Close the rear bay of a printing machine's base. The bay is 598.4 mm wide and 509.3 mm high, between two legs, a rail below and a fixed plate above. From the bay's centre, threaded M5 tabs stand at x = ±281.2 and z = ±228.7 mm. Their faces lie 4.5 mm inside the legs' rear faces, and the panel should not stand out beyond the legs.

Electrics and a blower inside give off heat that has to get out, mostly in the lower half. Four small hooks will be spot welded to the outside at x = ±200, z = 66.5 and 156.5 mm; together they carry two spare blades of about 1.2 kg each. Service staff lift the panel off by its edges. 200 a year, indoors.

This is a cover that must stay flat, breathe and carry 2.4 kg on hooks. DC01 sheet of 1.52 mm is easy to fold and spot weld, and at 200 a year laser and press brake need no tooling.

The panel is 595.4 x 506.3 mm, which leaves a gap of 1.5 mm all round for paint and frame tolerance. No finger gets into that gap, so staff draw the panel out by its empty hooks before they take it by the edges. Flanges 15 mm deep, folded inwards along top and bottom, stiffen the long edges against the pull of the hooks. The sides stay flat, so that they lie on the tabs. Four 5.5 mm holes match the M5 threads.

Fourteen slots of 76 x 5 mm, in rows of 2, 3, 4, 3 and 2, let out the heat below the middle and leave the hooks' area whole. The sheet is too large to tumble, so its outer edges and slots are broken by 0.3 mm by hand. Powder coating comes after the hooks are on.

CAD program (CadQuery, mm):

```python
"""Rear panel, drawn flat about the bay's centre: the brief's z is y here, and the outside faces up at z = 0."""

import cadquery as cq

SIDES = (-1, 1)
INCH = 25.4
SHEET = 1.52
PLATE_5 = 4.76
TUBE = 2 * INCH
LOW_TUBE = 1.5 * INCH
CLEAR = {3: 3.4, 4: 4.5, 5: 5.5, 6: 6.6, 8: 9, 10: 11, 12: 13.5, 16: 17}
EDGE_BREAK = 0.3  # on cut edges that a hand meets
BASE_W = 700
BASE_Z = 78
DECK_Z = 811
FRAME_TOP = DECK_Z - PLATE_5
BAY_W = BASE_W - 2 * TUBE
BAY_LOW, BAY_TOP = BASE_Z + TUBE, FRAME_TOP - LOW_TUBE
BAY_H = BAY_TOP - BAY_LOW
PANEL_GAP, PANEL_FLANGE = 1.5, 15
TAB_HOLE = 18
TAB_RISE = 26
VENT_ROWS, VENT_L, VENT_W, VENT_STEP, VENT_RISE, VENT_Z = (4, 5, 6, 5, 4), 76, 5, 116, 24, 312
SERVICE_H = 130  # fixed plate at the back for mains and air
REAR_H = BAY_H - SERVICE_H
REAR_Z = BAY_LOW + REAR_H / 2


def bent_block(width, height, depth, top, radius):
    """A block below top, with its two long upper edges rounded."""
    return (
        cq.Workplane("XY")
        .box(width, height, depth, centered=(True, True, False))
        .translate((0, 0, top - depth))
        .edges("|X and >Z")
        .fillet(radius)
    )


def vented_panel(bay, height, vent_z, rows):
    """Sits 3 mm deep in a bay of the frame, with a flange above and below."""
    panel_w, panel_h = bay - 2 * PANEL_GAP, height - 2 * PANEL_GAP
    vents = [
        ((i - (count - 1) / 2) * VENT_STEP, vent_z + (row - len(rows) // 2) * VENT_RISE)
        for row, count in enumerate(rows)
        for i in range(count)
    ]
    inside = bent_block(panel_w, panel_h - 2 * SHEET, PANEL_FLANGE - SHEET, -SHEET, SHEET)
    return (
        bent_block(panel_w, panel_h, PANEL_FLANGE, 0, 2 * SHEET)
        .cut(inside)
        .pushPoints(vents)
        .slot2D(VENT_L, VENT_W)
        .cutBlind(-SHEET)
    )


def through(edge):
    return abs(edge.Length() - SHEET) < 0.001


panel = vented_panel(BAY_W, REAR_H, VENT_Z - REAR_Z, [count - 2 for count in VENT_ROWS])

cuts = panel.faces().filter(lambda face: any(through(edge) for edge in face.Edges()))
panel = cuts.edges().filter(lambda edge: not through(edge)).chamfer(EDGE_BREAK)

tabs = [(sx * (BAY_W / 2 - TAB_HOLE), sy * (REAR_H / 2 - TAB_RISE)) for sx in SIDES for sy in SIDES]
result = panel.pushPoints(tabs).hole(CLEAR[5], SHEET)
```
